- Closes the top of a steady rest round turning work of up to 457 mm, and carries the top jaw.
- Coordinates: X across the bed, Y up; spindle at (400, 325).
- Hinge at (100, 625): 25 mm pin, two bushes 28 outside with 1.5 flanges, fork gap 52, cheeks of 28 radius.
- Welded to its faces near the hinge, as parts of their own: a heel pad of 50 × 50 × 20 on each, for the frame's stop bolts, and on the right face a lug, 44 × 52 at its foot, for the screw that props the raised arm.
- It closes on a 100 mm thick frame at Y 325, X 635 to 795. An M20 swing bolt at X 770 tips in from outside; its washer is 44 across.
- Jaw on the right face, straight above the spindle: 76 wide, with a skirt that reaches 16 below that face. Its T-guide, 44 × 48.7, starts 243 out and reaches 30 below the face; M12 stud at 275, grease access at 254.
- Loads: 5 kN upwards at the jaw, 15 kN at the latch.
- A crane swings it, and lifts the whole 360 kg rest by it.
- 25 a year; wet with coolant.

Like any large profile needed 25 times a year, this suits flame-cut plate: S355, faced to 100 mm to match the frame, then milled and bored after welding and stress relief.

- The ring is 350 in outside radius round a 470 opening, so it is 115 deep. The jaw's 5 kN bends it with 2.76 kN × 300 mm, about 8 MPa at the keyway and stud holes.
- The hinge end lies on the line from hinge to spindle, so every point of the ring moves away from the work as it opens.
- The tongue is 48.8 wide. With two flanges it leaves 0.2 in the fork.
- A channel 76.05 wide runs right across the ring and guides the jaw's skirt over nearly all of the 115 mm.
- The latch foot is slotted from outside. A sink of 46 × 3 traps the washer.
- Two M20 eye threads have flat spot faces: one on top for the whole rest, one towards the latch for swinging the arm.

The model, in OpenSCAD:

```openscad
// Arm.

$fn = 96;
eps = 0.01;

THICK = 100;
FACE = THICK / 2;
CENTRE = [400, 325];  // the lathe's spindle axis
OPENING = 470;  // as flame-cut it clears the largest work by 3 or more, and the frame's mouth is as wide
RING_R = 350;  // outside of the arm
HINGE = [100, 625];
HINGE_D = 25;
CLEVIS_W = 52;
BUSH_WALL = 1.5;
BUSH_D = HINGE_D + 2 * BUSH_WALL;
TONGUE_W = CLEVIS_W - 2 * BUSH_WALL - 0.2;
TONGUE_R = 35;
SHOULDER = 137;
ARM_H = 700;
CREST = [320, 714];
HEEL = [SHOULDER, ARM_H] - HINGE;
HEEL_ANGLE = atan2(HEEL.y, HEEL.x);
EYE_SPOT = [44, 2];  // spot face for the eye
EYE_FLAT = 35;
EYE_AT = [385, CENTRE.y + RING_R - EYE_SPOT[1]];
HOIST_ANGLE = 30;  // the ring of the arm's own eye lies on the line from the hinge through its centre of mass
EYE_D = 20;
EAR = 795;
LATCH_SEAT = 375;
LATCH_SEAT_FROM = 744;
LATCH = [770, 280];
LATCH_SLOT_W = 24;
SWING_D = 20;
LATCH_SINK = [46, 3];  // holds the washer, so that a slack bolt cannot swing out
JAW_ANGLE = 90;
WORK_R = 32;  // work of 64 to 457, with 3.5 to back off
STROKE = 200;
JAW_W = 76;
TOP_JAW_L = 272;
SEAT_DEEP = 1;
SEAT_TO = 520;
SKIRT_H = 15;
NOSE = 6;
THROAT = 44;
PLAY = 0.05;
SLOT_FROM = NOSE + 5;  // its blind end keeps chips out, and is the jaw's outward stop
GUIDE_FROM = WORK_R + STROKE + SLOT_FROM;
GUIDE_SUNK = 29;
GUIDE_R = 8;
KEYWAY_DEEP = GUIDE_SUNK + 1;  // the guide never reaches the floor: it clamps the jaw's lips on their seat
KEYWAY_PLAY = 0.1;
LOCK_AT = 275;
NIPPLE_AT = 254;
NIPPLE_WELL = 18;
COLLAR_T = 12;
END_PLAY = 0.3;
LOCK_CLEAR = 13.5;
EYE_PITCH = 2.5;
EYE_TAPPED = 35;  // depth of thread

function arc(centre, r, from, to, n = 96) =
    [for (i = [0:n]) let (a = from + (to - from) * i / n) centre + r * [cos(a), sin(a)]];

// The thrust collar stops on the guide's outer end.
function guide_length(jaw_length) = WORK_R + jaw_length - END_PLAY - COLLAR_T - GUIDE_FROM;

// A blind thread, with the run-out of its tap drill.
module tapped(d, pitch, deep) {
    translate([0, 0, -deep])
        cylinder(h = deep + eps, d = d);
    translate([0, 0, -deep - 2 * pitch])
        cylinder(h = deep + 2 * pitch, d = d - pitch);
}

module eye_seat() {
    rotate([-90, 0, 0]) {
        cylinder(h = EYE_SPOT[1] + eps, d = EYE_SPOT[0]);
        tapped(EYE_D, EYE_PITCH, EYE_TAPPED);
    }
}

// A jaw's seat, the keyway of its guide, and holes for the lock stud and the grease gun.
module jaw_seat(jaw_length, width, skirt = 0) {
    keyway_l = guide_length(jaw_length) + 2 * KEYWAY_PLAY;
    translate([0, -width / 2, -skirt])
        cube([SEAT_TO, width, FACE]);
    translate([GUIDE_FROM - KEYWAY_PLAY, 0, -KEYWAY_DEEP])
        linear_extrude(KEYWAY_DEEP + eps)
            offset(r = GUIDE_R)
                translate([GUIDE_R, GUIDE_R - THROAT / 2])
                    square([keyway_l - 2 * GUIDE_R, THROAT - 2 * GUIDE_R]);
    for (hole = [[LOCK_AT, LOCK_CLEAR], [NIPPLE_AT, NIPPLE_WELL]])
        translate([hole[0], 0, -THICK])
            cylinder(h = THICK + eps, d = hole[1]);
}

module arm_outline() {
    foot_angle = asin((LATCH_SEAT - CENTRE.y) / RING_R);
    back_angle = HEEL_ANGLE + acos(TONGUE_R / norm(HEEL));
    difference() {
        polygon(concat(
            arc(CENTRE, RING_R, foot_angle, 90),
            [[EYE_AT.x - EYE_FLAT, CENTRE.y + RING_R], CREST, [SHOULDER, ARM_H]],
            arc(HINGE, TONGUE_R, back_angle, 270),
            [HINGE + [TONGUE_R, -TONGUE_R], CENTRE, [EAR, CENTRE.y], [EAR, LATCH_SEAT]]
        ));
        translate(CENTRE)
            circle(d = OPENING, $fn = 360);
    }
}

difference() {
    translate([0, 0, -FACE])
        linear_extrude(THICK)
            arm_outline();

    // tongue
    for (side = [-1, 1])
        translate([SHOULDER - THICK / 2, HINGE.y, side * (TONGUE_W + FACE) / 2])
            cube([THICK, 2 * THICK, FACE], center = true);
    translate([HINGE.x, HINGE.y, 0]) {
        cylinder(h = TONGUE_W + 2 * eps, d = BUSH_D, center = true);
        for (side = [0, 1])
            mirror([0, 0, side])
                translate([0, 0, TONGUE_W / 2 - BUSH_D / 2 - BUSH_WALL])
                    cylinder(h = BUSH_D / 2 + BUSH_WALL + eps, r1 = 0, r2 = BUSH_D / 2 + BUSH_WALL + eps);
    }

    // slot for the swing bolt
    translate([LATCH.x - SWING_D / 2, LATCH_SEAT + eps, 0])
        rotate([90, 0, 0])
            linear_extrude(LATCH_SEAT - CENTRE.y + 2 * eps)
                hull()
                    for (x = [LATCH_SLOT_W / 2, THICK - LATCH_SLOT_W / 2])
                        translate([x, 0])
                            circle(d = LATCH_SLOT_W);

    // seat for the latch nut
    translate([LATCH_SEAT_FROM, LATCH_SEAT, -FACE - eps])
        cube([THICK, THICK, THICK + 2 * eps]);
    translate([LATCH.x, LATCH_SEAT - LATCH_SINK[1], 0])
        rotate([-90, 0, 0])
            cylinder(h = LATCH_SINK[1] + eps, d = LATCH_SINK[0]);

    translate([EYE_AT.x, EYE_AT.y, 0])
        eye_seat();
    translate([CENTRE.x, CENTRE.y, 0])
        rotate([0, 0, HOIST_ANGLE - 90])
            translate([0, RING_R - EYE_SPOT[1], 0])
                eye_seat();

    translate([CENTRE.x, CENTRE.y, FACE - SEAT_DEEP])
        rotate([0, 0, JAW_ANGLE])
            jaw_seat(TOP_JAW_L, JAW_W + PLAY, SKIRT_H);
}
```
